Copper coils in a 200 V class motor must be kept off the steel of their slots, and this piece lines one slot. The slot is 149 mm long and symmetrical about a radius from the motor's axis. Its floor lies 51.2 mm out and is 18.1 mm wide with 0.8 mm corners; straight flanks narrow to 11.3 mm at 38.4 mm out, and the mouth beyond is 3 mm wide. The sheets' edges stagger slightly. A winding needle 2.3 mm wide travels through the mouth along the whole slot. The winding runs at up to 125 °C and is later set in resin. With twelve slots a motor, 240,000 are needed a year.

The section is constant, so the liner is a drawn PPSU channel cut to length; PPSU keeps its stiffness well above 125 °C.

The wall is 0.5 mm, thin enough to leave most of the slot to copper. Play of 0.1 mm all round lets it slide past staggered sheet edges, and the resin fills that gap later. At the top, two lips turn in under the tips of the teeth, and cover most of the steel there. They stop 6 mm apart, 1.5 mm back from each side of the mouth, out of the needle's way.

It is 153 mm long and stands 2 mm out at each end, which lengthens the surface path from wire to stack.

The model, in CadQuery:

```python
"""Slot liner."""

import math
import cadquery as cq

STACK_FRONT = -51
STACK_REAR = -200
STACK = STACK_FRONT - STACK_REAR
SLOTS = 12
SLOT_ANGLE = 180 / SLOTS  # from a tooth to the next slot
TOOTH = 9
SLOT_TOP = 38.4
SLOT_FLOOR = 51.2
SLOT_R = 0.8
LINER_T, LINER_MOUTH = 0.5, 6
LINER_PLAY = 0.1  # all round, so that it slides past the sheets' edges; the resin fills it
LINING = LINER_PLAY + LINER_T
LINER_OVER = 2  # it stands out of the stack, for creepage
LINER_L = STACK + 2 * LINER_OVER


def mirrored(corners):
    """The mirror image of an outline's upper half in the x axis, in reverse order."""
    return [(x, -y, r) for x, y, r in reversed(corners)]


def rounded(corners, length):
    """A bar along z from corners (x, y, radius)."""
    bar = cq.Workplane("XY").polyline([corner[:2] for corner in corners]).close().extrude(length)
    for radius in sorted({r for _, _, r in corners if r}):
        spots = [(x, y) for x, y, r in corners if r == radius]
        bar = (
            bar.edges("|Z")
            .filter(lambda e: any(math.dist((e.Center().x, e.Center().y), s) < 1e-4 for s in spots))
            .fillet(radius)
        )
    return bar


def lean(height, angle):
    return abs(height) * math.tan(math.radians(angle))


def flank(x, inset=0.0):
    """Half the width of a slot that lies along x."""
    return lean(x, SLOT_ANGLE) - (TOOTH / 2 + inset) / math.cos(math.radians(SLOT_ANGLE))


def liner_outline():
    """It lines floor and flanks, and its lips turn in under the teeth's tips."""
    def skin(inset):
        floor, top = SLOT_FLOOR - inset, SLOT_TOP + inset
        return [(floor, flank(floor, inset), SLOT_R - inset), (top, flank(top, inset), SLOT_R - inset), (top, LINER_MOUTH / 2, 0)]

    half = skin(LINER_PLAY) + skin(LINING)[::-1]
    return half + mirrored(half)


result = rounded(liner_outline(), LINER_L)
```
